All the drive parts of a small tray rocker stand on this base inside a plastic tub, whose walls are about 108 mm to each side and 105 mm to the rear of the tray's centre (x right, y rear). It rests on posts with screws at x ±88, y -76 and 50, and carries pillars at x and y ±95, a crank bearing block with M4 threads at x 34 and 54, y 39 and 55, a motor bracket screwed down from above at x 16 and 66, y 12, and a circuit board at x -77.5 and -6.5, y 12.5 and 63.5; a socket already fitted in the rear wall reaches in to y 94 at x -55, 17 mm wide, and the base must be lowered past it. The crank's block pulls up or pushes down with 370 N while the pillars hold against it, cables need anchoring, and the works makes 3,000 a year without press dies.

The base closes the force between crank block and pillars, so the plastic tub only has to hold it up and locate it. A flat plate does this without a single bend: 204 x 210 mm of galvanised steel, laser cut, with all holes in one cut and so in true position.

I take half the plate's width as working between the pillars, 190 mm apart. Then 370 N x 190 / 4 is 17.6 N m, or about 115 MPa in 3 mm sheet. In 2 mm it would be near 260 MPa, too much for this soft grade.

Pillars and block are screwed from below through 4.4 mm holes. The motor bracket comes off from above, so its two places get pressed-in M4 nuts, and the board gets pressed-in standoffs. A notch 24 mm wide and 18 mm deep passes the socket. Pairs of small slots take cable ties.

The part in CadQuery (millimetres):

```python
"""Chassis."""

import cadquery as cq

SOCKET_PAD = (-55, 113, 37)
COVER_SCREWS = [(x, y) for x in (-95, 95) for y in (-95, 95)]
CARRIER_T = 4
MOTOR_X = 44
MOTOR_Z = 49
LINK_T = 8
LINK_FLOAT = 2
BEARING_W = 5
RAIL_Y = 64
TILT_WASHER = (16, 4)
LINK_Y = RAIL_Y + CARRIER_T + TILT_WASHER[1] + LINK_FLOAT
BLOCK_H = 45
BLOCK_L = 28
BLOCK_SCREWS = [(x, z) for x in (-10, 10) for z in (6, BLOCK_L - 6)]
MAIN_FLANGE = (25, 1.5)
CRANK_T = 9
SPACER_L = 3
SHOULDER_AT = BLOCK_L + MAIN_FLANGE[1]
CRANK_FACE = SHOULDER_AT + 1 + CRANK_T
BLOCK_Y = LINK_Y + (LINK_T - BEARING_W) / 2 - SPACER_L - CRANK_FACE
COUPLING_L = 26
COUPLING_AT = -4
MOTOR_Y = BLOCK_Y + COUPLING_AT - COUPLING_L - 5
BRACKET_SCREWS = [(-28, 14), (22, 14)]
CHASSIS_T, CHASSIS_W, CHASSIS_FRONT, SOCKET_NOTCH = 3, 204, -108, (24, 18)
CHASSIS_Z = MOTOR_Z - BLOCK_H / 2 - CHASSIS_T
CHASSIS_SCREWS = [(x, y) for x in (-88, 88) for y in (-76, 50)]
BOARD_AT = (-42, 38)
BOARD_HOLES = [(x, y) for x in (-35.5, 35.5) for y in (-25.5, 25.5)]
TIES = {"switch": (-60, -45), "switch front": (30, -98), "panel": (-80, -25), "panel front": (-30, -98)}


def chassis_plate():
    plate = (
        cq.Workplane("XY", origin=(0, (CHASSIS_W / 2 + CHASSIS_FRONT) / 2, CHASSIS_Z))
        .rect(CHASSIS_W, CHASSIS_W / 2 - CHASSIS_FRONT)
        .extrude(CHASSIS_T)
        .edges("|Z")
        .fillet(6)
    )
    notch = (  # passes the fitted socket
        cq.Workplane("XY", origin=(SOCKET_PAD[0], CHASSIS_W / 2, CHASSIS_Z))
        .rect(SOCKET_NOTCH[0], 2 * SOCKET_NOTCH[1])
        .extrude(CHASSIS_T)
        .edges("|Z")
        .fillet(4)
    )
    return (
        plate.cut(notch)
        .faces(">Z")
        .workplane(origin=(0, 0, 0))
        .pushPoints(CHASSIS_SCREWS)
        .hole(2 * 2.4)
        .pushPoints(COVER_SCREWS + [(MOTOR_X + x, BLOCK_Y + z) for x, z in BLOCK_SCREWS])
        .hole(2 * 2.2)
        .pushPoints([(MOTOR_X + x, MOTOR_Y + y) for x, y in BRACKET_SCREWS])
        .hole(2 * 2.7)  # M4 clinch nuts
        .pushPoints([(BOARD_AT[0] + x, BOARD_AT[1] + y) for x, y in BOARD_HOLES])
        .hole(2 * 2.1)  # M3 clinch standoffs
        .pushPoints([(x + dx, y) for x, y in TIES.values() for dx in (-5.5, 5.5)])
        .slot2D(6, 3.5, 90)
        .cutBlind(-CHASSIS_T)
    )


result = chassis_plate()
```
